Job: tie a small motor, a lead screw's bearing and a hand's chassis together. Quantity: 4,000 a year.

Datum is the rear end of the screw's guide tube, on the screw axis. The tube is 10 mm outside; an 8 mm bearing ring lies flush in its end. The screw pushes that ring rearward with up to 600 N in an overload. A 4.4 mm gear hub stands behind the bearing's inner ring, and gear teeth turn from 2.4 mm behind the datum.

The motor, 13 mm across, lies forward beside the tube, 11.6 mm above the screw axis. Its mounting face is 3.2 mm ahead of the datum, with a 5 mm pilot and two M1.6 threads 9 mm apart crosswise. The gear cover's M1.6 screw comes in 4.9 mm aside and 5.8 mm up.

The chassis offers a flat 7.95 mm below the axis, with two 2.6 mm holes 12.2 mm ahead of the datum and 6 mm apart, countersunk from below to 5 mm for M2.5 screws. The next drive's axis is as little as 15.7 mm away.

The 600 N push acts 7.95 mm above the chassis, so it tries to tip the part as well as slide it. I mill it from 7075-T6 bar and cut the tube's seat and the motor's pilot in one set-up, which keeps the gear centres at 11.6 mm.

The plate is 4 mm thick and 12.9 mm wide. The tube sits 3.2 mm deep in it, and the 0.8 mm floor behind holds the bearing ring: 600 N on a 1.4 mm lever, spread round the 10 mm seat, bends it with about 250 MPa, half the alloy's yield. A 6.4 mm hole lets the gear hub through.

A toe 2.7 mm thick runs 12 mm forward under the tube, so the whole foot is 16 mm long. Two M2.5 threads sit in it, 13 mm ahead of the heel. Each screw takes 300 N of shear, about 90 MPa, and 600 x 7.95 / 13 / 2 = 183 N of pull. A plate without the toe would have its screws close to the edge it tips on.

The part in CadQuery (millimetres):

```python
"""Gear plate. Its foot runs forward under the tube. Two countersunk screws, one each side of the thrust, seat in cones of the chassis and take the screw's push:
at an overload of 600 N each carries 90 MPa of shear and 185 N of pull.
X runs forward along the screw's axis and Z up from the chassis; the guide tube's rear end lies at X = -62.2."""

import cadquery as cq

TUBE_D = 10
LIP_D = 6.4
PLATE_X, GEAR_PLATE_T, GEAR_PLATE_R, TUBE_SEAT = -59, 4, 6.45, 3.2
MODULE = 0.4
TEETH = 29
MOTOR_PILOT = 5
MOTOR_HOLES = 9
MOTOR_HOLE_D = 1.8
CAP_SCREW_Y = 4.9
PLATE_FOOT, TOE_X, TOE_HALF, TOE_T = 7.95, -47, 5.5, 2.7
FOOT_SCREW = 2.5
FOOT_SCREW_X = -50
FOOT_SCREW_Y = 3
CENTRES = MODULE * TEETH


plate = (
    cq.Workplane("YZ", origin=(PLATE_X, 0, 0))
    .moveTo(-GEAR_PLATE_R, -PLATE_FOOT)
    .lineTo(GEAR_PLATE_R, -PLATE_FOOT)
    .lineTo(GEAR_PLATE_R, CENTRES)
    .threePointArc((0, CENTRES + GEAR_PLATE_R), (-GEAR_PLATE_R, CENTRES))
    .close()
    .extrude(-GEAR_PLATE_T)
    .moveTo(0, TOE_T / 2 - PLATE_FOOT)
    .rect(2 * TOE_HALF, TOE_T)
    .extrude(TOE_X - PLATE_X)
    .pushPoints([(0, 0)])
    .circle(TUBE_D / 2)
    .cutBlind(-TUBE_SEAT)
)

for y, z, d in (
    (0, 0, LIP_D),
    (0, CENTRES, MOTOR_PILOT),
    (-MOTOR_HOLES / 2, CENTRES, MOTOR_HOLE_D),
    (MOTOR_HOLES / 2, CENTRES, MOTOR_HOLE_D),
    (CAP_SCREW_Y, CENTRES / 2, 1.6),
):
    plate = plate.pushPoints([(y, z)]).circle(d / 2).cutBlind(-GEAR_PLATE_T)

result = (
    plate.copyWorkplane(cq.Workplane("XY", origin=(0, 0, -PLATE_FOOT)))
    .pushPoints([(FOOT_SCREW_X, side * FOOT_SCREW_Y) for side in (-1, 1)])
    .circle(FOOT_SCREW / 2)
    .cutBlind(TOE_T)
)
```
